In a vacuum gate valve, four coil springs keep the gate folded against its carriage while it travels. Design their seat on the gate.

It mounts on the flat back of the gate, a 332 mm disc of 304L. From the gate's centre, its spring face stands at 116 mm in the closing direction. The springs meet it 10 mm behind the gate's back, at 55 and 75 mm to each side. They are 14 mm outside and 10.4 mm inside, and each pushes with up to 3.9 N/mm x 28.8 mm = 112 N.

Between the springs, the carriage's 36 mm wide nose stops 2.5 mm short of the same face when the gate is locked. It may touch only while the drive linkage is disconnected.

With the gate folded, the body's wall is 18.3 mm from the gate's back. Vacuum 1e-9 mbar, bakes at 150 °C, 120 a year.

One straight bar does both jobs: its ends seat the springs and its middle is the backstop. It is 170 mm long, so the outer springs, which reach 82 mm from the centre, still sit fully on it. Its 17 mm height leaves 1.3 mm to the wall when the gate is folded.

M6 threads in the spring face take vented screws, whose 10 mm heads fit inside the springs and keep them in place. The 20 mm width gives those threads 10 mm of depth.

The springs push the bar sideways with 4 x 112 = 450 N. Two 6 mm dowels carry that at 450 / (2 x 28) = 8 MPa, so the four M5 screws only clamp. Their heads are sunk into the bar to stay clear of the wall.

The bar is milled from 304L, like the gate's own steel, so both expand alike in the bake.

The model, in CadQuery:

```python
"""Abutment bar. Screwed and dowelled under the gate. The gate springs bear on its rear face, which is also the links' backstop, 2.5 beyond the locked place.
The origin lies on the gate's back in the middle of the bar, 126 from the gate's centre. X points in the closing direction, so the spring face is at x = -10; Z points into the gate."""

import cadquery as cq

PRESS = 0.02
ABUTMENT_L = 170
ABUTMENT_W = 20
ABUTMENT_T = 17
ABUTMENT_GRIP = 8.5
ABUTMENT_SCREWS, ABUTMENT_DOWELS = (-36, -12, 12, 36), (-65, 65)
SPRINGS_Y = (-75, -55, 55, 75)
SPRING_DROP = 10
SPRING_PILOT = 6
DOWEL_D = 6
PITCH = {2: 0.4, 3: 0.5, 4: 0.7, 5: 0.8, 6: 1, 8: 1.25, 10: 1.5, 12: 1.75}
CLEAR = {2: 2.4, 3: 3.2, 4: 4.5, 5: 5.5, 6: 6.6, 8: 9}
HEAD = {2: 3.8, 3: 5.5, 4: 7, 5: 8.5, 6: 10, 8: 13}


def tap(wp, points, d, depth):
    """A blind thread, with its core hole two and a half pitches deeper."""
    return (
        wp.pushPoints(points)
        .hole(d, depth)
        .pushPoints(points)
        .hole(round(d - PITCH[d], 1), depth + 2.5 * PITCH[d])
    )


bar = (
    cq.Workplane("XY")
    .rect(ABUTMENT_W, ABUTMENT_L)
    .extrude(-ABUTMENT_T)
    .edges("|Z")
    .fillet(3)
)
bar = (
    bar.faces("<Z")
    .workplane(origin=(0, 0, -ABUTMENT_T))
    .pushPoints([(0, y) for y in ABUTMENT_SCREWS])
    .cboreHole(CLEAR[5], HEAD[5] + 1, ABUTMENT_T - ABUTMENT_GRIP)
)
bar = (
    bar.faces(">Z")
    .workplane(origin=(0, 0, 0))
    .pushPoints([(0, y) for y in ABUTMENT_DOWELS])
    .hole(DOWEL_D - PRESS)
)
bar = tap(
    bar.faces("<X").workplane(origin=(-ABUTMENT_W / 2, 0, -SPRING_DROP)),
    [(y, 0) for y in SPRINGS_Y],
    SPRING_PILOT,
    10,
)

result = bar
```
